- Connects a gearmotor's shaft to a replaceable sweeping brush under a robot.
- Datum: the lower end of the shaft, z up.
- Shaft: 6 mm, with a flat 2.5 from its axis over the lowest 19 mm, and an M3 thread in its end.
- The motor's mounting plate is 22 above the datum.
- Brush: hexagon socket, 12.2 across flats and 8 deep, opening upward. The socket's floor is at z = −20 and has a 3.4 mm hole. The brush's upper face, 44 across, is at z = −12.
- Torque 0.4 N m, 1 N m when it jams; 150 rpm.
- Damp grit and hair. Users change the brush from below.
- Two on each robot: 4,000 a year.

The hub has a D-bore at one end and a hexagon at the other, which would take several machining steps. Moulded in glass-filled nylon it comes out finished.

The D-bore covers 18 mm of the shaft. If all of it bears, then at 1 N m half the flat (1.66 × 18 mm) takes about 900 N at a lever of 1.1 mm, which is 30 MPa on average. A shorter bore would raise that in proportion.

All of it bears only if the bore hardly widens. With 0.5° of draft it would open from 0.03 mm clear a side at the shaft's end to 0.19 mm at the top, and its lowest few millimetres would take the load. On 5 mm the average would be 109 MPa, about all that damp glass-filled nylon stands. So the bore has 0.1° of draft, on a polished core, and opens by only 0.03 mm a side. At 1 N m the nylon's give closes that: if the pressure falls evenly from 60 MPa at the shaft's end to nothing at the top, which is 30 on average, a wall of about 3 mm with a modulus of 5,000 MPa gives 3 × 60 / 5,000 = 0.04 mm at the shaft's end.

A 2.5 mm web under the shaft's end sets the height. One M3 screw through brush, hub and web draws everything against the shaft, so the brush comes off with a single key.

The hexagon is 12 across flats, 0.2 less than the socket, and has slight draft. Above it, a 40 mm flange backs the brush against tilting. The hexagon is 7.5 mm long, 0.5 less than the socket's depth: at the full 8 mm, one moulded slightly long would hold the flange off the brush. A bore from below, 7.4 mm at its mouth, keeps the walls near 2.5 mm and avoids sink marks. The top ends 4 mm short of the motor's plate.

The part in build123d (millimetres):

```python
"""Side brush hub. Here z = 0 is the floor, 48 mm below the shaft's lower end, which is the brief's datum."""

from math import copysign, cos, radians, sin, tan
from build123d import *

DRAFT = 1
RIB_DRAFT = 0.6
M3 = 3.4
SIDE_SHAFT_END = 48
DOG = 12
ADD = Mode.ADD
CUT = Mode.SUBTRACT
Z = Vector(0, 0, 1)


def level(z):
    """Sketch plane with x, y; extrudes up."""
    return Plane.XY.offset(z)


def polar(radius, angle, centre=(0, 0)):
    return centre[0] + radius * cos(radians(angle)), centre[1] + radius * sin(radians(angle))


def figure(points, r=0):
    """Sketch of a polygon; a third number in a point is that corner's own radius."""
    with BuildSketch(mode=Mode.PRIVATE) as s:
        area = sum(a[0] * b[1] - a[1] * b[0] for a, b in zip(points, [*points[1:], points[0]]))
        Polygon(*[p[:2] for p in (points if area > 0 else points[::-1])], align=None)
        for p in points:
            if radius := p[2] if len(p) > 2 else r:
                fillet(s.vertices().sort_by_distance((p[0], p[1], 0))[0], radius)
    return s.sketch.face()


def oblong(u, v, r=0, grow=0):
    """Sketch of a rectangle between two ranges."""
    (u0, u1), (v0, v1) = sorted(u), sorted(v)
    return figure([(u0 - grow, v0 - grow), (u1 + grow, v0 - grow), (u1 + grow, v1 + grow), (u0 - grow, v1 + grow)], r and r + grow)


def tapered(plane, sketch, depth, draft=DRAFT, grow=0, mode=ADD):
    """Drafted extrusion of sketch(grow), which narrows away from the plane."""
    loft([plane * sketch(grow), plane.offset(depth) * sketch(grow - abs(depth) * tan(radians(draft)))], ruled=True, mode=mode)


def rod(at, way, d, length, mode=ADD, draft=0):
    """A round boss or bore from a point; with draft it widens along its way."""
    plane, far = Plane(origin=at, z_dir=way), d / 2 + length * tan(radians(draft))
    add(Solid.make_cone(d / 2, far, length, plane) if draft else Solid.make_cylinder(d / 2, length, plane), mode=mode)


def holes(plane, points, d, depth):
    """A pattern of holes from a plane; a negative depth goes behind it."""
    way = plane.z_dir * copysign(1, depth)
    add([Solid.make_cylinder(d / 2, abs(depth), Plane(origin=plane.from_local_coords(tuple(p)), z_dir=way)) for p in points], mode=CUT)


def turned(profile, at=(0, 0, 0), way=Z, mode=ADD):
    """Revolves a profile of (radius, height) about an axis."""
    seat = Plane(origin=at, z_dir=way)
    revolve(seat.location * (Plane.XZ * figure(profile)), Axis(at, way), mode=mode)


def hexagon(flats, grow=0):
    return figure([polar((flats / 2 + grow) / cos(radians(30)), 30 + 60 * k) for k in range(6)])


def d_section(d, flat, grow=0):
    with BuildSketch(mode=Mode.PRIVATE) as s:
        Circle(d / 2 + grow)
        add(oblong((flat + grow, d), (-d, d)), mode=CUT)
    return s.sketch.face()


HUB_Z = (28.5, 36, 66)  # hexagon, flange, top; the hexagon ends 0.5 above the socket's floor

low, flange, top = HUB_Z
with BuildPart() as p:
    turned([(0, flange), (20, flange), (20, flange + 2.5), (6.3, flange + 2.5, 1), (5.9, top), (0, top)])
    tapered(level(flange), lambda g: hexagon(DOG, g), low - flange, RIB_DRAFT)
    rod((0, 0, low), Z, 7.4, SIDE_SHAFT_END - 2.5 - low, CUT, -DRAFT)
    tapered(level(SIDE_SHAFT_END), lambda g: d_section(6, 2.5, g), top - SIDE_SHAFT_END, -0.1, 0.03, CUT)  # polished core: more draft would leave only the lower end bearing
    holes(level(low), [(0, 0)], M3, 30)

result = p.part
```
